In a double seat valve for food plants, this part forms the common seat between two round housings, one above the other, and must join them for good without a crevice. Measured up from its lower face, the housings' rooms end at 0 and 25.3 mm, where each mouth is 106 mm across and flares outward at 45° over the next 2.7 mm toward the part's middle; two discs of 62.4 mm carry rubber seals, 63.9 mm across when free, at 4.6 and 20.7 mm, which slide down through the part by up to 45 mm, and each seal must also come free when its disc alone moves 6 mm out of its own end. Product and cleaning liquid reach it at 10 bar and 120 °C, and 1,800 are needed a year.

The two mouths have to be centred and sealed for life, so I turn a ring of 316L, 115 mm across, with 4.5 mm bevels at 45° that sit in the housings' flares. Laser butt welds along the bevels, ground flush, leave no crevice.

The bore is 63 mm, which squeezes each seal by 0.45 mm on the radius. It is finished only after welding, because the welds would pull a finished seat out of round.

At both ends the bore opens to 65 mm over 2.5 mm, with 2 mm roundings, so that the seals run in without being cut. A seal at home stands about 1.7 mm inside the straight bore. After its 6 mm lift its middle is 1.4 mm beyond the ring's face, and liquid can flush both seal and seat.

The part in OpenSCAD (millimetres):

```openscad
// Seat ring.

$fn = 192;

LOWER_LINE_Z = 131;
LINE_SPACING = 85.3;
UPPER_LINE_Z = LOWER_LINE_Z + LINE_SPACING;
ROOM_HALF = 30;
MOUTH_D = 106;
SEAT_D = 63;
SEAT_RING_D = 115;
SEAT_LEAD = 1;  // a seat seal stands 2.1 inside the bore when closed, and is free 2.5 before the end of its lift
SEAT_LEAD_H = 2.5;
SEAT_BOTTOM_Z = LOWER_LINE_Z + ROOM_HALF;
SEAT_TOP_Z = UPPER_LINE_Z - ROOM_HALF;

bore = SEAT_D / 2;
rim = SEAT_RING_D / 2;
bevel = (SEAT_RING_D - MOUTH_D) / 2;
height = SEAT_TOP_Z - SEAT_BOTTOM_Z;

lead_r = 2;  // rounds the corner between lead-in and bore
lead_angle = atan(SEAT_LEAD / SEAT_LEAD_H);
lead_tangent = lead_r * tan(lead_angle / 2);
lead_steps = 8;

// Points of an arc about (r, z), from angle a0 to a1
function arc(r, z, radius, a0, a1, steps) = [
    for (i = [0 : steps])
        let (a = a0 + (a1 - a0) * i / steps)
        [r + radius * cos(a), z + radius * sin(a)]
];

// its bevels centre the globes; the seat seals run into the bore over a rounded lead-in from either side
rotate_extrude()
    polygon(concat(
        [
            [bore + SEAT_LEAD, 0],
            [rim - bevel, 0],
            [rim, bevel],
            [rim, height - bevel],
            [rim - bevel, height],
            [bore + SEAT_LEAD, height]
        ],
        arc(bore + lead_r, height - SEAT_LEAD_H - lead_tangent, lead_r,
            180 - lead_angle, 180, lead_steps),
        arc(bore + lead_r, SEAT_LEAD_H + lead_tangent, lead_r,
            180, 180 + lead_angle, lead_steps)
    ));
```
